- Seats a drone's round landing leg against the flat side of a frame rail.
- Rail: flat web, 60 mm high.
- Leg: a thin-walled tube of 28 mm outside diameter. It runs along the rail with its axis 17 mm from the web. Where the bolts pass, a solid acetal plug fills it and keeps them from crushing it.
- Two M6 bolts, 50 mm apart, pass through leg, this part and web, square to the web.
- The bolts pull hard, and the tube must not dent or roll. A rough landing puts 430 N on the foot, up to 241 mm beyond the nearest bolt.
- Wet fields, farm chemicals, daily rinsing.
- 12,000 a year, four in each craft.

A tube on a flat web touches along one line, and two bolts would dent it there. This part gives it a round seat instead.

The shape is the same along its whole length, so I extrude it in 6063, saw slices and drill them in a jig. At 12,000 a year the extrusion die pays, and no seat has to be milled. Tumbling takes off the saw burrs before anodising.

The seat has the tube's own 14 mm radius. The leg's axis is to lie 17 mm from the web, which leaves 3 mm of metal under the tube. The sides rise to 6.5 mm, so the seat is 18.5 mm wide and stops the tube from rolling. At 22 mm overall width it lies well within the rail.

A length of 70 mm reaches 10 mm past each bolt, so the tube is supported on both sides of the holes. These are 6.6 mm, with clearance for M6.

The model, in FreeCAD:

```python
"""Saddle."""

import FreeCAD as App
import Part
from FreeCAD import Vector

CLEAR = {3: 3.4, 4: 4.5, 5: 5.5, 6: 6.6, 10: 10.5, 12: 12.5}
BOTH = (-1, 1)
LEG_D = 28
SADDLE_T = 3
SADDLE_L = 70
SADDLE_PITCH = 50


def drill(shape, holes):
    bits = [Part.makeCylinder(d / 2, depth + 1, at - Vector(0, 0, 1)) for at, d, depth in holes]
    return shape.cut(bits)


SADDLE_HOLES = [(Vector(x * SADDLE_PITCH / 2, 0, 0), CLEAR[6], 6) for x in BOTH]
machined = True

saddle = Part.makeBox(SADDLE_L, 22, 6.5, Vector(-SADDLE_L / 2, -11, 0))
leg = Part.makeCylinder(
    LEG_D / 2, SADDLE_L, Vector(-SADDLE_L / 2, 0, SADDLE_T + LEG_D / 2), Vector(1, 0, 0)
)
saddle = saddle.cut(leg)
if machined:
    saddle = drill(saddle, SADDLE_HOLES)

result = saddle.removeSplitter()
Part.show(result)
```
